We need the floor plate of a 110 g walking toy, 20,000 a year, for indoor use. The toy rests on this plate between steps; during a step it tips back and slides on the plate's rear edge.

Datum: the point on the centre line under the drive shaft. Two upright sheets, 2 mm thick, stand on the plate, centred 10.4 mm either side. Their feet reach from 20 mm ahead to 48 mm behind. Each sheet takes a 2 mm screw from below at 12 mm ahead and at 38 mm behind; the screws are 7 mm long with 3.6 mm countersunk heads, and may go 5.5 mm into the foot. Centred 4.5 mm behind each screw is a tongue 3 mm long, 2 mm thick and 1.8 mm deep.

Limbs sweep past 28.4 mm from the centre line. The toy's centre of mass stays under 60 mm high, and it should lean 15° sideways before toppling. Nothing may stand out below.

The underside bears on the floor, so it must be flat. I take 2 mm plywood: it is deeper than the 1.8 mm tongues, which end 0.2 mm inside it. A laser cuts the outline, four holes and four mortises in one pass, underside up, and a jig then guides the countersinking.

The plate is 72 x 40 mm with 4 mm corners. It runs from 23 mm ahead of the datum to 49 mm behind, just past the feet at both ends. Half the width, 20 mm, against a 60 mm high centre of mass gives 18° before it topples, and leaves 8.4 mm to the limbs.

The mortises are 3.2 x 2.2 mm, 0.2 mm larger than the tongues each way, and take the sideways load off the screws. The 2.4 mm holes are loose, so they absorb variation in sheet thickness. The 4.2 mm countersinks let the heads lie 0.1 mm inside the underside and leave 0.8 mm of wood to the mortise.

CAD program (FreeCAD, mm):

```python
"""Base plate. Lies underside up, with the countersinks on top.
The origin is the plate's middle, 13 mm behind the datum under the shaft; y runs to the rear."""

import FreeCAD as App
import Part
from FreeCAD import Vector

SCREW_LOOSE = 2.4
SINK_D = 4.2
CASE_HALF = 9.4
PLY = 2
FOOT_SLITS = (-12, 38)                              # along the base, from under the shaft
JOINT_PLAY = 0.2                                    # of the feet's tongues in their mortises
TENON_Y = 4.5
TENON_L = 3
BASE_W, BASE_L, BASE_R = 40, 72, 4
SIDE_X = CASE_HALF + PLY / 2                        # the middle of a side plate

foot_y = (FOOT_SLITS[1] - FOOT_SLITS[0]) / 2
feet = [(x, y) for x in (-SIDE_X, SIDE_X) for y in (-foot_y, foot_y)]

plate = Part.makeBox(BASE_W, BASE_L, PLY, Vector(-BASE_W / 2, -BASE_L / 2, 0))
corners = [e for e in plate.Edges if abs(e.CenterOfMass.z - PLY / 2) < 1e-6]
plate = plate.makeFillet(BASE_R, corners)

mortise_w, mortise_l = PLY + JOINT_PLAY, TENON_L + JOINT_PLAY
sink_depth = (SINK_D - SCREW_LOOSE) / 2             # 90 degree countersink
for x, y in feet:
    # mortises
    plate = plate.cut(Part.makeBox(mortise_w, mortise_l, PLY + 2,
                                   Vector(x - mortise_w / 2, y + TENON_Y - mortise_l / 2, -1)))
    # countersunk screw holes
    plate = plate.cut(Part.makeCylinder(SCREW_LOOSE / 2, PLY + 2, Vector(x, y, -1)))
    plate = plate.cut(Part.makeCone(SCREW_LOOSE / 2, SINK_D / 2, sink_depth,
                                    Vector(x, y, PLY - sink_depth)))

result = plate
Part.show(result)
```
